A 430 g battery pack slides into a pouch and must be kept against the stop at its far end, without rattling, by the door that closes the pouch. Between the door's flat inner face and the end of the pack there is a gap of 2 mm, which may vary by half a millimetre. The pack's end is 152 mm wide and 22.5 mm high. From its middle, a pull tab covers the first 12 mm to each side, and a key groove lies 48 to 52 mm out on one side. Two of these pieces are used per instrument, glued to the door's inner face, one near each end of the pack, 6,000 a year. They see -20 to +50 °C.

The gap varies by a quarter of its size, so the piece has to be a soft spring, not a spacer. I use microcellular polyurethane foam 3 mm thick, which takes little lasting set at +50 °C. In the nominal 2 mm gap it is squeezed by a third; at 1.5 mm by half, and at 2.5 mm it still presses. There it is squeezed by only a sixth, and with the door downward the two pieces carry the pack's weight of 4.2 N on 2 x 317 mm². The grade must therefore press with at least 7 kPa at a sixth; the supplier's compression curve shows which does.

A 20 x 16 mm rectangle fits the 22.5 mm high end face with about 3 mm to spare above and below. It also fits between the key groove and the end of the pack, a stretch of 24 mm, so it bears on the end face clear of the groove.

It is cut from sheet with a steel-rule die; the 2 mm corner radius suits the bent rule and leaves no sharp corner to peel. Both ends use the same piece.

The model, in CadQuery:

```python
"""Battery pad."""

import cadquery as cq

BATTERY_PAD = (20, 16, 3)

result = cq.Workplane("XY").box(*BATTERY_PAD, centered=(True, True, False)).edges("|Z").fillet(2)
```
